We need the front and side walls of a bench water bath's case, 3,000 a year. Datum: tank axis x = y = 0, bench z = 0, front towards −y.

- Collar: rests on top at z = 171 with 120 N. Its 6 mm spigots drop in at (±157.5, ±63), with screws driven up from below. Its skirt leaves x ±175, y −153 to 104, corners cut 18.7 mm at 45°.
- Tank in a soft jacket: lowered in from above, 317 × 167, corners R46.
- Base: underneath, at z = 11. M4 screws at (±161, −103), (±161, −20), (0, −130).
- Bulkhead: tabs on top, M4 screws at (±162, −104).
- Control panel: back face at y = −142, screws at x −80 and 122, z 19 and 95. Its parts reach inside over x −75 to 111, z 24 to 90.
- Rear panel: 311 wide, outer face at y = 101.
- Earth: M4 weld stud inside the wall at x = −173, at y = 10, z = 30.
- Cable clip: press-in M4 stud in the lower flange at (164, 15).

Water runs down the outside.

Most of this part is places for other parts to land, so I use folded sheet: 1 mm DC01 steel, laser cut, bent and powder coated. A moulded case this size would need a large tool.

One strip 160 mm high makes the front, the sides and the cut corners that fit inside the skirt. It ends in two 20 mm returns for the rear panel to lie against. A closed ring could not come off the brake.

Flanges 20 mm wide turn in at top and bottom. They stop 15 mm short of the corners to leave room for the punch, with 1.5 mm reliefs. A 1 mm sheet holds only 1.4 turns of M4 thread, so the seven M4 points are 5.4 mm holes for clinch nuts. The cable clip's stud presses into a 4 mm hole. The earth stud is welded on before coating and masked, because powder insulates.

The top opening is 319 mm wide, cut into the side flanges, which narrow to 13.5 mm there. It clears the jacket by about 1 mm at each side; the soft corners just rub. The front flange ends 38 mm from the jacket. The spigots get 6.8 mm slots open to the inside, because a round hole would leave only about 1 mm of steel at the flange's edge. Notches in the lower flange let a driver reach the collar's screws.

The model, in CadQuery:

```python
"""Housing."""

from math import copysign
import cadquery as cq

MOUTH_L = 302
MOUTH_W = 152
MOUTH_CORNER = 42
SHEET, RELIEF, FLANGE = 1, 1.5, 20  # sheet is bent at a radius of its thickness
PUNCH_ROOM = 15  # from a flange's end to the next corner
FOOT_H = 10
BODY_Z, BODY_TOP = FOOT_H + SHEET, 171
BODY_X, BODY_FRONT, BODY_REAR, BODY_CUT = 173, -142, 102, 15.5
PANEL_CUT, PANEL_CUT_X = (190, 68), 19
FRONT_FEET = [(x, -103) for x in (-161, 161)]
BASE_SCREWS, DRIVER_NOTCH = [(-161, -20), (161, -20), (0, BODY_FRONT + 12)], (15, 22, 2)
SIDE_CLIP = (164, 15)
CLINCH_M4 = 5.4
STUD_M4 = 4
TAB_SCREWS = [(x, -104) for x in (-162, 162)]
COLLAR_SCREWS = [(x, y) for x in (-157.5, 157.5) for y in (-63, 63)]
SPIGOT_D, SPIGOT_SLOT = 6, (14, 6.8)
PANEL = cq.Plane.named("XZ", origin=(0, BODY_FRONT, 0))
BEZEL_AT = (21, 57)
BEZEL_SCREWS = [(BEZEL_AT[0] + x, BEZEL_AT[1] + y) for x in (-101, 101) for y in (-38, 38)]
BEZEL_HOLE = 3.8
JACKET_T = 8


def folded(length):
    """A flange along x with a short upright, bent at an inside radius of its thickness."""
    return (
        cq.Workplane("YZ")
        .moveTo(0, 3 * SHEET)
        .lineTo(0, 2 * SHEET)
        .tangentArcPoint((2 * SHEET, 0), relative=False)
        .lineTo(FLANGE, 0)
        .lineTo(FLANGE, SHEET)
        .lineTo(2 * SHEET, SHEET)
        .tangentArcPoint((SHEET, 2 * SHEET), relative=False)
        .lineTo(SHEET, 3 * SHEET)
        .close()
        .extrude(length / 2, both=True)
    )


x, side = BODY_X - BODY_CUT, BODY_REAR - BODY_FRONT - 2 * (BODY_CUT + PUNCH_ROOM)
middle, height = (BODY_FRONT + BODY_REAR) / 2, BODY_TOP - BODY_Z
walls = [((s * BODY_X, middle), (0, s), side) for s in (-1, 1)] + [((0, BODY_FRONT), (1, 0), 2 * (x - PUNCH_ROOM))]

housing = (
    cq.Workplane("XY", origin=(0, middle, BODY_Z))
    .box(2 * BODY_X, BODY_REAR - BODY_FRONT, height, centered=(True, True, False))
    .edges("|Z")
    .chamfer(BODY_CUT)
    .edges("|Z")
    .fillet(2 * SHEET)
    .faces("|Z")
    .shell(-SHEET)
)
# open rear
housing = housing.cut(
    cq.Workplane("XY", origin=(0, BODY_REAR, BODY_Z + height / 2)).box(2 * (x - FLANGE), 4 * SHEET, height + 2)
)

for centre, along, length in walls:  # flanges
    for z, up in ((BODY_Z, 1), (BODY_TOP, -1)):
        plane = cq.Plane(origin=(*centre, z), xDir=(along[0] * up, along[1] * up, 0), normal=(0, 0, up))
        relief = cq.Workplane(plane).box(
            length + 2 * RELIEF, 4 * SHEET, 3 * SHEET, centered=(True, True, False)
        )  # bend reliefs
        flange = cq.Workplane(obj=folded(length).val().moved(plane.location))
        housing = housing.cut(relief).union(flange)

# front panel
panel_cut = (
    cq.Workplane(PANEL)
    .center(PANEL_CUT_X, BEZEL_AT[1])
    .rect(*PANEL_CUT)
    .extrude(-SHEET)
    .edges("|Y")
    .fillet(2)
)
bezel_holes = cq.Workplane(PANEL).pushPoints(BEZEL_SCREWS).circle(BEZEL_HOLE / 2).extrude(-SHEET)
housing = housing.cut(panel_cut).cut(bezel_holes)

# base
base = cq.Workplane("XY", origin=(0, 0, BODY_Z))
notches = (  # a bit holder passes here
    base.pushPoints(COLLAR_SCREWS)
    .rect(*DRIVER_NOTCH[:2])
    .extrude(SHEET)
    .edges("|Z")
    .fillet(DRIVER_NOTCH[2])
)
housing = (
    housing.cut(base.pushPoints(FRONT_FEET + BASE_SCREWS).circle(CLINCH_M4 / 2).extrude(SHEET))
    .cut(base.pushPoints([SIDE_CLIP]).circle(STUD_M4 / 2).extrude(SHEET))
    .cut(notches)
)

# top
top = cq.Workplane("XY", origin=(0, 0, BODY_TOP))
out = JACKET_T + 0.5
mouth = (  # the jacket passes here
    top.rect(MOUTH_L + 2 * out, MOUTH_W + 2 * out)
    .extrude(-SHEET)
    .edges("|Z")
    .fillet(MOUTH_CORNER + out)
)
spigot_slots = (  # the collar's spigots drop in
    top.pushPoints([(u - copysign(SPIGOT_D / 2, u), v) for u, v in COLLAR_SCREWS])
    .slot2D(*SPIGOT_SLOT)
    .extrude(-SHEET)
)
housing = (
    housing.cut(mouth)
    .cut(spigot_slots)
    .cut(top.pushPoints(TAB_SCREWS).circle(CLINCH_M4 / 2).extrude(-SHEET))
)

result = housing
```
